A robot's upper arm has a flat machined face on each side, with two belt drives on the left and wiring on the right. Both need a cover that hands can touch safely.
- Face outline: a 53 mm radius about 0/0 and a 42 mm radius about 0/210, joined by tangents (x/z in mm).
- Threads in the face: M4, 7 deep, at ±38/38 and ±32/178, the same on both sides.
- Left contents: discs 8 high, 79 mm wide about 0/0 and 68 mm about 0/210; pulleys and belts up to 17.5 high.
- Right contents: cable clips 20.8 high on the centre line at z 47 and 166; a connector 36 x 24, 20 high, about 0/142.
- It comes off for belt and wiring service.
- No load beyond a knock. Painted to match the arm.
- Two per robot, 100 a year.

The four threads are symmetrical, so one shape can serve both sides if it clears the taller contents. That makes 100 of a single piece, still too few for a mould, and I print it from PA12 powder and paint it.

It is a dish on the arm's own outline, 25 mm high with a 2.5 mm wall. The rim is rounded at 16 mm, so there is no edge to catch a sleeve. A flat field between the two ends is sunk 1.2 mm. Under it 21.3 mm remain, which clears the 20.8 mm clips by 0.5 mm.

Four pillars, grown together with the side wall, take the screws. Their seats are 15 mm above the arm, in 8 mm wells, so an M4 x 20 screw reaches 5 mm into the thread and its head stays below the surface.

The model, in FreeCAD:

```python
"""Upper arm cover, open side down on z = 0. y here is the brief's z, and z is the height above the arm's face."""

import math
import FreeCAD as App
import Part
from FreeCAD import Vector

UPPER = 210
LOWER_R = 53
UPPER_R = 42
COVER_D, COVER_EDGE, COVER_WALL, COVER_SEAT = 25, 16, 2.5, 15
COVER_FIELD = {"span": (20, 170), "ramp": 8, "deep": 1.2}  # sunk flat between the cover's two rounds
UPPER_SCREWS = [(s * x, z) for x, z in ((38, 38), (32, 178)) for s in (1, -1)]
CLEAR = {2: 2.4, 2.5: 2.9, 3: 3.4, 4: 4.5, 5: 5.5, 6: 6.6, 8: 9}


def belt(circles, inset=0):
    """The face inside a belt laid round two circles (u, v, r), the second straight above the first."""
    (u0, v0, r0), (u1, v1, r1) = [(u, v, r - inset) for u, v, r in circles]
    lean = math.asin((r0 - r1) / (v1 - v0))
    c, s = math.cos(lean), math.sin(lean)
    lower_left, lower_right = Vector(u0 - r0 * c, v0 + r0 * s, 0), Vector(u0 + r0 * c, v0 + r0 * s, 0)
    upper_left, upper_right = Vector(u1 - r1 * c, v1 + r1 * s, 0), Vector(u1 + r1 * c, v1 + r1 * s, 0)
    edges = [
        Part.Arc(lower_left, Vector(u0, v0 - r0, 0), lower_right).toShape(),
        Part.LineSegment(lower_right, upper_right).toShape(),
        Part.Arc(upper_right, Vector(u1, v1 + r1, 0), upper_left).toShape(),
        Part.LineSegment(upper_left, lower_left).toShape(),
    ]
    return Part.Face(Part.Wire(edges))


UPPER_OUTLINE = [(0, 0, LOWER_R), (0, UPPER, UPPER_R)]


def dish(inset):
    (a, b), ramp, deep = COVER_FIELD["span"], COVER_FIELD["ramp"], COVER_FIELD["deep"]
    top = COVER_D - inset
    body = belt(UPPER_OUTLINE, inset).extrude(Vector(0, 0, top))
    rim = [e for e in body.Edges if e.CenterOfMass.z > top - 0.01]
    body = body.makeFillet(COVER_EDGE - inset, rim)
    corners = [(a - ramp, top + deep), (a + ramp, top - deep), (b - ramp, top - deep), (b + ramp, top + deep)]
    points = [Vector(-LOWER_R, y, z) for y, z in corners]
    field = Part.Face(Part.makePolygon(points + points[:1])).extrude(Vector(2 * LOWER_R, 0, 0))
    return body.cut(field)


def post(x, y):
    """The block left standing round a screw, running out through the side wall."""
    x0, x1 = sorted((x - math.copysign(5.5, x), x + math.copysign(25, x)))
    block = Part.makeBox(x1 - x0, 11, COVER_D, Vector(x0, y - 5.5, 0))
    uprights = [e for e in block.Edges if abs(e.CenterOfMass.z - COVER_D / 2) < 0.01]
    return block.makeFillet(5, uprights)


room = dish(COVER_WALL)
for x, y in UPPER_SCREWS:
    room = room.cut(post(x, y))

cover = dish(0).cut(room)
for x, y in UPPER_SCREWS:
    cover = cover.cut(Part.makeCylinder(CLEAR[4] / 2, COVER_SEAT + 0.6, Vector(x, y, -0.3)))
    # counterbore with its floor at COVER_SEAT
    cover = cover.cut(Part.makeCylinder(8 / 2, COVER_D - COVER_SEAT + 0.3, Vector(x, y, COVER_SEAT)))

result = cover.removeSplitter()
Part.show(result)
```
